- 25 of these are needed a year. Each joins the top of a ram's bellows, vacuum-tight, to the roof of a vacuum cup.
- Datum: ram axis; z 0 is the roof's top face.
- Bellows: edge-welded 316L, bore 37, outside 53, below z 0. Air inside, vacuum outside.
- Ram: 35 mm in diameter where it slides through, 15 mm stroke.
- Roof: opening of 75 mm, M4 threads at radius 48.5, every 60° from 0°. The joint needs an O-ring, 78 mm inside with 3 mm cord, and must come apart for service.
- A key that stops the ram from turning lies on top at 0°, with M3 screws at radius 29.5 and 35.5.
- Feedthroughs on the roof leave room to radius 56.
- Air pressure pushes the part down: (78² − 45²) × π/4 × 0.1 MPa = about 320 N.

A welded joint on one side and a separable one on the other make this a flat ring. I turn it from 304L, which welds cleanly to the 316L bellows and needs no heat treatment afterwards.

The 37 mm bore matches the bellows and leaves 1 mm round the ram, so the ram never rubs on the weld.

The seal's groove is in the underside, from 78 to 86.1 mm in diameter and 2.25 mm deep, which squeezes the 3 mm cord by a quarter. The ring rests on the groove's inner wall, where vacuum draws it. Air pressure already pushes the flange onto the roof, so six M4 screws only have to close the seal.

A diameter of 108 mm leaves about 3 mm of metal on each side of the screw holes and stays clear of the feedthroughs.

The key's threads decide the thickness. They lie over the roof's opening, with vacuum beneath. At 8 mm, threads 5.5 mm deep still leave 2.5 mm of solid steel.

The model, in build123d:

```python
"""Bellows flange."""

from math import cos, radians, sin
from build123d import *

MIDDLE = [(0, 0)]
FLIP = Rot(180, 0, 0)
CUT = Mode.SUBTRACT


def polar(radius, *angles):
    return [(radius * cos(radians(a)), radius * sin(radians(a))) for a in angles]


def bolt_circle(radius, count, start=0):
    return polar(radius, *(start + 360 * k / count for k in range(count)))


CLEAR = {2: 2.4, 2.5: 2.9, 3: 3.4, 4: 4.5, 5: 5.5, 6: 6.6, 8: 9}
KEY_SCREWS = [(29.5, 0), (35.5, 0)]
BELLOWS_BORE = 37
GLAND_D, GLAND_T, GLAND_SEAL, GLAND_SCREWS = 108, 8, 78, bolt_circle(48.5, 6)


def disc(d, z0, z1, at=MIDDLE, mode=Mode.ADD):
    with Locations(*at), Locations((0, 0, (z0 + z1) / 2)):
        Cylinder(d / 2, abs(z1 - z0), mode=mode)


def bore(d, z0, z1, at=MIDDLE):
    disc(d, z0, z1, at, CUT)


def turned(points, at=MIDDLE, mode=Mode.ADD):
    """A section of (diameter, z) points, revolved about z."""
    with BuildSketch(Plane.XZ) as section:
        Polygon(*[(d / 2, z) for d, z in points], align=None)
    solid = revolve(section.sketch, Axis.Z, mode=Mode.PRIVATE)
    with Locations(*at):
        add(solid, mode=mode)


def ring(inside, outside, z0, z1, at=MIDDLE, mode=Mode.ADD):
    turned([(inside, z0), (outside, z0), (outside, z1), (inside, z1)], at, mode)


def face_groove(seal, cord, at):
    """The groove of a face seal, squeezed by a quarter."""
    ring(seal, seal + 2.7 * cord, -0.75 * cord, 0, at, CUT)


with BuildPart() as flange:
    ring(BELLOWS_BORE, GLAND_D, 0, GLAND_T)
    face_groove(GLAND_SEAL, 3, [FLIP])
    bore(CLEAR[4], 0, GLAND_T, GLAND_SCREWS)
    bore(3, GLAND_T - 5.5, GLAND_T, KEY_SCREWS)

result = flange.part
```
